Two flat plates carry a drone's arms, and they must act together as one stiff box rather than slide over each other. This piece joins them along each side of the battery bay. The plates are 2 mm thick with inner faces 48 mm apart. Each has five slots, 1.8 × 12.3 mm, in a line at 0, ±56 and ±112 mm from the middle. The battery tray's wall is 2.8 mm from the slots' centre line on one side, spacers begin 4.8 mm from it on the other, and arm sockets close off the line at ±132 mm. The rotors shake the frame at 48 Hz in hover. As an upper bound, take half of a 943 N parachute recoil as shear across the piece. The yearly number is 80.

With less than 3 mm to the battery tray there is room for a flat sheet and no flange. The web is therefore 1.5 mm 5052, laser cut and anodised, and held by its tabs. They pass through the full 2 mm of each plate and are bonded there, with 0.15 mm for glue on each face.

It is 250 mm long, which uses nearly all the space between the sockets, and 48 mm high so that its edges also set the distance between the plates.

Six 28 mm holes at 40 mm pitch save weight and leave 10 mm of sheet above and below. Through a hole, 472 N over 20 × 1.5 mm is 16 MPa in shear. The tabs are the weakest section. The plates' middles are 50 mm apart, so the same load makes them push along the web with 9.4 N per millimetre, or 529 N on each tab at 56 mm pitch. That is 29 MPa over the tab's 12 × 1.5 mm, and 11 MPa in the glue on its two faces, where a structural epoxy holds about 20 MPa on well-prepared aluminium. Sealed anodising is no such surface, so the tabs and the walls of the slots must be abraded to bare metal and degreased just before bonding. The sheet's strength is ample, so the holes are limited by the stiffness wanted between the plates.

The part in CadQuery (millimetres):

```python
"""Frame web. Bonded into slots of both plates, beside the packs. With the plates' diagonals it keeps the airframe's first mode a fifth above the rotors' 48 turns a second in hover."""

import cadquery as cq

PLATE_T, PLATE_GAP = 2, 48
WEB_L = 250
WEB_TABS = (-112, -56, 0, 56, 112)
TAB_L = 12
SHEET_T = 1.5

web = (
    cq.Workplane("XY")
    .rect(WEB_L, PLATE_GAP)
    .extrude(SHEET_T)
    .pushPoints([(y, 0) for y in WEB_TABS])
    .rect(TAB_L, PLATE_GAP + 2 * PLATE_T)
    .extrude(SHEET_T)
    .rarray(40, 1, 6, 1)
    .circle(14)
    .cutThruAll()
)

result = web
```
